This piece hangs a mower's cutter on the engine's vertical shaft. All heights are measured down from the shaft's shoulder.

- Shaft: 25 diameter, ends at 72, with an 8 × 7 key to DIN 6885 and a bolt in its end.
- Above: a belt pulley whose 45 mm boss ends at 22. The end bolt must clamp pulley and hub together.
- Cutter carrier: an 8 mm plate with its upper face at 66, a 36.4 centre hole and four 9 mm holes on a 64 circle, for M8 bolts from below.
- End washer: 34 across.
- A belt cover's floor lies at 38.5 to 40, with a 50 mm hole round the shaft.
- The carrier should come off without loosening the end bolt.
- 15 N m at 3,000 rpm; a lost blade leaves 3 kN out of balance.
- Wet grass; 400 a year.

The hub bridges from the pulley at 22 to the carrier at 66, so it is 44 long above its seat. Below the seat a 36 mm spigot, 7 long, centres the carrier. The hub then ends at 73, 1 mm past the shaft, and the end bolt clamps the hub rather than the shaft.

The washer is narrower than the carrier's centre hole. Four M8 bolts release the carrier while the end bolt stays tight.

The boss is 44 across, 3 clear of the cover's hole all round, and leaves 6.2 of wall beside the keyway. The flange is 80 × 10, enough for tapped M8 holes on the 64 circle.

It is turned from C45. Seat, spigot and bore are cut in one chucking, because any error between them wobbles the blades. The keyway is broached through, then the hub is zinc plated.

CAD program (build123d, mm):

```python
"""Cutter hub. The face that carries the blade carrier is z = 0."""

from math import cos, radians, sin
from build123d import *

HUB_FLANGE_D = 80
HUB_FLANGE = 10
HUB_BOSS_D = 44
HUB_PCD = 64
HUB_BOLTS = 4
LEAD_IN = 1
CRANK_D = 25
CRANK_KEY = (8, 7, 56)
CRANK_KEYWAY = (4, 3.3)
CUTTER_HUB_L, SPIGOT_D, SPIGOT_L = 44, 36, 7
BOTTOM = (Align.CENTER, Align.CENTER, Align.MIN)


def polar(radius, angle):
    return radius * cos(radians(angle)), radius * sin(radians(angle))


def block(xs, ys, zs, radius=0, mode=Mode.ADD):
    """A block between these bounds, its edges rounded."""
    with BuildPart() as tool:
        with Locations(tuple(sum(span) / 2 for span in (xs, ys, zs))):
            Box(*(abs(b - a) for a, b in (xs, ys, zs)))
        if radius:
            fillet(tool.edges(), radius)
    add(tool.part, mode=mode)


def rod(d, z0, z1, places=((0, 0, 0),), mode=Mode.ADD):
    """Cylinders along z from z0 to z1, at each place."""
    with Locations(*places), Locations((0, 0, min(z0, z1))):
        Cylinder(d / 2, abs(z1 - z0), align=BOTTOM, mode=mode)


def bore(d, z0, z1, places=((0, 0, 0),)):
    rod(d, z0, z1, places, Mode.SUBTRACT)


def turned(points, mode=Mode.ADD):
    """Revolves the (radius, z) outline about z."""
    with BuildSketch(Plane.XZ) as profile:
        with BuildLine():
            Polyline(*points, close=True)
        make_face()
    revolve(profile.sketch, Axis.Z, mode=mode)


def keyway(d, key, depths, z0, z1):
    """A broached keyway toward +x."""
    block((0, d / 2 + depths[1]), (-key[0] / 2, key[0] / 2), (z0, z1), mode=Mode.SUBTRACT)


def ring_of(pcd, count, start=0):
    return [(*polar(pcd / 2, start + 360 * k / count), 0) for k in range(count)]


def chamfered_bore(d, z0, z1):
    """The inner side of a turned outline, from z1 back to z0."""
    return [(d / 2 + LEAD_IN, z1), (d / 2, z1 - LEAD_IN), (d / 2, z0 + LEAD_IN), (d / 2 + LEAD_IN, z0)]


flange, boss, spigot, c = HUB_FLANGE_D / 2, HUB_BOSS_D / 2, SPIGOT_D / 2, LEAD_IN
with BuildPart() as hub:
    turned([(spigot - c, -SPIGOT_L), (spigot, c - SPIGOT_L), (spigot, 0), (flange - c, 0), (flange, c), (flange, HUB_FLANGE - c), (flange - c, HUB_FLANGE), (boss, HUB_FLANGE), (boss, CUTTER_HUB_L - c), (boss - c, CUTTER_HUB_L), *chamfered_bore(CRANK_D, -SPIGOT_L, CUTTER_HUB_L)])
    keyway(CRANK_D, CRANK_KEY, CRANK_KEYWAY, -SPIGOT_L, CUTTER_HUB_L)
    bore(8, 0, HUB_FLANGE, ring_of(HUB_PCD, HUB_BOLTS))

result = hub.part
```
